- Ties a chest's two side panels together above each drawer, so that the drawer slides keep their side clearance. They accept only 0.8 mm of variation a side.
- Datum: the back of the shut drawer's front.
- Side panels: 18 mm MDF, 848 mm apart.
- Front posts: 784 mm apart, so they stand in front of the rail's ends. They reach 22 mm behind the datum.
- Height free between one drawer's sides and the underside of the next drawer: 37 mm. Above the highest drawer it is 34 mm, up to the chest's top.
- Fingers may be hooked over the drawer front as it shuts. Keep at least 20 mm clear behind it.
- Load: about 50 N along its length as the loaded slides twist the panels. It carries no weight.
- Parents assemble it with a screwdriver, reaching in through the drawer opening below.
- Hidden when the drawers are shut; dry bedroom; 4,500 a year.

Height is scarce here and depth is not, so the rail lies flat: 18 mm thick and 54 mm from front to back. It starts 25 mm behind the drawer front, which leaves room for fingers and clears the front posts by 3 mm.

It is planed pine with 2 mm eased edges, sawn to 848 mm. That cut length sets the distance between the panels, so it matters more than the section.

Each end is pulled tight by a 15 mm cam, 34 mm from the end. The cam is bored from below, where a stubby screwdriver reaches it through the opening. The bore is 13.5 mm deep and leaves 4.5 mm of wood above. Two 8 mm dowels, 32 mm apart, stop the rail turning. Their holes are 22 mm deep in the rail, because the 18 mm panel can take only a shallow hole.

The part in CadQuery (millimetres):

```python
"""Front rail, the way up it is fitted: z = 0 is its underside, and y = 0 its front edge, 25 mm behind the brief's datum."""

import cadquery as cq

TOP_W = 900
PROUD = 3
BOARD = 18  # thickness of the rail and of the side panels
EASE = 2
SIDE_LIP = 5
RAIL_H = 54
CAM_D = 15
CAM_DEPTH = 13.5
CAM_EDGE = 34
CAM_BORE = CAM_D + 0.2
BOLT_BORE = 8
DOWEL_D = 8
DOWEL_DEPTH = 18
DOWEL_PITCH = 32
DOWEL_SHIFT = 4
SIDES = (-1, 1)
HALF_W = TOP_W / 2 - PROUD
SIDE_X = HALF_W - SIDE_LIP - BOARD / 2
RAIL_L = 2 * SIDE_X - BOARD


def cam_seat(board, x, y, s):
    """Bolt bore in a board's edge, and cam bore in its z = 0 face."""
    bolt = (
        cq.Workplane("YZ", origin=(x, y, BOARD / 2))
        .circle(BOLT_BORE / 2)
        .extrude(-s * CAM_EDGE)
    )
    cam = (
        cq.Workplane("XY", origin=(x - s * CAM_EDGE, y, 0))
        .circle(CAM_BORE / 2)
        .extrude(CAM_DEPTH)
    )
    return board.cut(bolt).cut(cam)


def cam_ends(board, length, y, spread, dowel_depth=DOWEL_DEPTH):
    for s in SIDES:
        board = cam_seat(board, s * length / 2, y, s)
        dowels = (
            cq.Workplane("YZ", origin=(s * length / 2, y, BOARD / 2))
            .pushPoints([(t * spread / 2, 0) for t in SIDES])
            .circle(DOWEL_D / 2)
            .extrude(-s * dowel_depth)
        )
        board = board.cut(dowels)
    return board


def planed(length, width, thickness, radius):
    """Planed stock with its four long edges rounded; y = 0 is one edge."""
    return (
        cq.Workplane("XY")
        .box(length, width, thickness, centered=(True, False, False))
        .edges("|X")
        .fillet(radius)
    )


rail = planed(RAIL_L, RAIL_H, BOARD, EASE)
result = cam_ends(rail, RAIL_L, RAIL_H / 2, DOWEL_PITCH, DOWEL_DEPTH + DOWEL_SHIFT)
```
